- Stiffens the sheet bulkhead that carries the long horizontal rail of a cantilevered transfer arm. 200 a year.
- Datum, mm: x from mid-width, y back from the machine's front, z up from the bench.
- It is welded to the bulkhead's back face at y = 590.
- Room: x ±576, y 590 to 658, z 488 to 544.
- The rail is on the other side. Its 16 M5 screws lie at z = 507, every 60 mm from x = −431 to 469. They pass through the bulkhead and end at y = 595.
- Load: the arm weighs 50 N and twists the beam with 18 N m, anywhere along the rail. Its hook reaches forward to y = 65.
- This part may let the hook sink by at most 0.5 mm.
- Dry bay, room temperature.

Twist matters more than weight here, because the hook is over half a metre in front of the beam. A closed section is therefore the choice: stock 40 × 40 × 5 mm box tube in S235, sawn to 1136 mm.

Taken as held only at its ends, with the arm at the middle:

- Bending: 50 × 1136³ / (48 × 210,000 × 130,700) = 0.06 mm.
- Twist: 18,000 × 1136 / (4 × 80,000 × 214,000) = 0.0003 rad, or 0.16 mm at the hook, 545 mm from the beam's axis.

Together that is 0.22 mm, inside the 0.5 mm allowed.

The 5 mm wall also gives the rail's M5 screws their thread, and they end flush with its inside. Loose nuts inside a closed tube could not be reached. The beam's centre is at z = 515, so the row of holes runs 8 mm below it, still on the flat between the rounded corners. Powder coating follows welding.

The model, in build123d:

```python
"""Rail beam, drawn from the middle of its end at x = -568: here x points back, y up and z along the beam. RAIL_BEAM_AT is its place in the machine."""

from build123d import *

T = 2  # sheet of the cabinet and the wet parts
WALL = 588  # wet face of the bulkhead
COLUMNS = [-480 + 170 * k for k in range(6)]
ROWS = [270 + 69 * k for k in range(4)]
TRAY_PLACES = [(x, y) for y in (70, 138) for x in (-83, 83)]
BACK_OUT = 11
STROKE = 154
SPARE = 5
X_ENDS, Y_ENDS = (COLUMNS[0] - SPARE, COLUMNS[-1] + SPARE), (TRAY_PLACES[0][1] - SPARE, ROWS[-1] + BACK_OUT + SPARE)
X_GUIDE = (940, 20, 17.5, 60, 6, 9.5, 8.5), (77.5, 44, 30, 4.6, 36, 32, 5, 6)
Y_GUIDE = (490, 15, 10, 40, 3.5, 6, 4.5), (58.8, 32, 16, 4, 25, 25, 3, 4)
Z_GUIDE = (210, 12, 8, 25, 3.5, 6, 4.5), (45.4, 27, 13, 3, 20, 20, 3, 3.5)
BEAM_X = 74
BEAM_Z = 510
BEAM_W = 20
BEAM_LEFT = BEAM_X - BEAM_W / 2
RAIL_BEAM, RAIL_BEAM_WALL, RAIL_BEAM_R, RAIL_BEAM_L = 40, 5, 7.5, 1136
MAST_T = 3
SEAT_T = 4
RAIL_Z = BEAM_Z - 3  # height of the rail's screws
MAST_X = BEAM_LEFT - Y_GUIDE[1][2] - MAST_T
Y_BLOCK = 13
Z_RAIL_Y = 46
Z_BLOCK = 510
X_MID, Y_MID = sum(X_ENDS) / 2 + BEAM_X, sum(Y_ENDS) / 2 + Y_BLOCK
X, Y, Z = Vector(1, 0, 0), Vector(0, 1, 0), Vector(0, 0, 1)
DOWN = (Align.CENTER, Align.CENTER, Align.MAX)
CUT = Mode.SUBTRACT


def at(point, out, along=None):
    """A place whose z points along out."""
    return Plane(point, x_dir=along or (Y if abs(out.X) > 0.5 else X), z_dir=out).location


def seats(out, points):
    return [at(p, out) for p in points]


def within(frames, places):
    return [f * p for f in frames for p in places]


def rail_seats(guide):
    length, _, high, pitch, _, _, sink = guide[0]
    n = int((length - 20) / pitch) + 1
    return [Pos(pitch * (k - (n - 1) / 2), 0, high - sink) for k in range(n)]


X_RAIL, X_BLOCK = seats(-Y, [(x, WALL - SEAT_T, RAIL_Z) for x in (X_MID, BEAM_X)])
Y_RAIL = at((BEAM_LEFT, Y_MID, BEAM_Z), -X)
Z_RAIL = at((MAST_X, Z_RAIL_Y, Z_BLOCK - STROKE / 2), -X, Z)
X_RAIL_SCREWS, Y_RAIL_SCREWS, Z_RAIL_SCREWS = (within([p], rail_seats(g)) for p, g in ((X_RAIL, X_GUIDE), (Y_RAIL, Y_GUIDE), (Z_RAIL, Z_GUIDE)))


def holes(d, places, depth=12):
    with Locations(*places):
        Cylinder(d / 2, depth, align=DOWN, mode=CUT)


def tube(w, h, wall, length, r=None):
    """Rectangular tube along Z, or round if h is None."""
    with BuildPart() as body:
        with BuildSketch():
            for less, mode in ((0, Mode.ADD), (wall, CUT)):
                RectangleRounded(w - 2 * less, h - 2 * less, (r or 2 * wall) - less, mode=mode) if h else Circle(w / 2 - less, mode=mode)
        extrude(amount=length)
    return body.part


RAIL_BEAM_AT = at((-RAIL_BEAM_L / 2, WALL + T + RAIL_BEAM / 2, BEAM_Z + 5), X)

with BuildPart() as beam:
    add(tube(RAIL_BEAM, RAIL_BEAM, RAIL_BEAM_WALL, RAIL_BEAM_L, RAIL_BEAM_R))
    holes(5, within([RAIL_BEAM_AT.inverse()], X_RAIL_SCREWS), 20)

result = beam.part
```
